Carries the magnets of a ten-pole servo rotor, closes their magnetic path and passes the torque to the shaft.

- Magnets: ten, glued on at 36° steps. Each is 18 mm long and 5 mm wide with a flat back, 1.9 mm thick in the middle. Their rounded tops lie on a 20.4 mm circle.
- Shaft seat: ground to 10.019–10.025 mm, without keyway.
- Neighbours on the shaft: a ring against the front face (0) and a collar against the rear face (18 mm).
- Torque: 0.48 N m peak, reversing.
- Flux: 73 µWb a pole, half of it returning each way.
- Speed up to 5000 rpm.
- 30,000 pieces a year.

The core turns with its magnets, so the flux in it hardly changes and thin sheets would gain little. A plain prism with a through bore is an easy shape for powder pressing, and soft magnetic iron powder, sintered, suits the flux.

Ten flats lie 8.3 mm from the axis, which puts 1.9 mm magnets on the 20.4 mm circle. Each side is 5.4 mm wide; after rounding the corners by 0.5 mm, 5.07 mm stays flat for the 5 mm magnet. The thinnest section, between flat and bore, is 3.3 mm: half of 73 µWb over 3.3 × 18 mm is 0.6 T.

Sintering alone doesn't hold a press fit, so the bore is reamed to 10.000–10.009 mm. At the loosest, 0.010 mm, I estimate 45 MPa of pressure. With friction of 0.1 that holds about 12 N m, far above the peak. Both ends of the bore are chamfered 0.3 mm.

CAD program (FreeCAD, mm):

```python
"""Rotor core."""

import math

import FreeCAD as App
import Part
from FreeCAD import Vector

EDGE = 0.3
SHEET_T = 0.5
SHEETS = 36
STACK_L = SHEETS * SHEET_T
POLES = 10
CORE_FLATS = 16.6
CORE_R = 0.5
CORE_BORE = 10


def half_section(points):
    """The half section (radius, z) of a round piece."""
    corners = [Vector(r, 0, z) for r, z in points]
    return Part.Face(Part.makePolygon(corners + corners[:1]))


def bush_bore(d, length):
    """Section of a bore with a lead-in at each end."""
    return [(d / 2 + EDGE, 0), (d / 2, EDGE), (d / 2, length - EDGE), (d / 2 + EDGE, length)]


def polar(r, angle):
    return Vector(r * math.cos(angle), r * math.sin(angle), 0)


def core_outline():
    half = math.pi / POLES
    centre_r = (CORE_FLATS / 2 - CORE_R) / math.cos(half)
    # start, middle and end of each corner's arc
    arcs = []
    for i in range(POLES):
        a = (2 * i + 1) * half
        arcs.append([polar(centre_r, a) + polar(CORE_R, a + turn) for turn in (-half, 0, half)])
    edges = []
    for i, (start, middle, end) in enumerate(arcs):
        edges.append(Part.Arc(start, middle, end).toShape())
        edges.append(Part.LineSegment(end, arcs[(i + 1) % POLES][0]).toShape())
    return Part.Face(Part.Wire(edges))


core = core_outline().extrude(Vector(0, 0, STACK_L))
bore = half_section([(0, 0), *bush_bore(CORE_BORE, STACK_L), (0, STACK_L)])
core = core.cut(bore.revolve(Vector(0, 0, 0), Vector(0, 0, 1), 360))

result = core
Part.show(result)
```
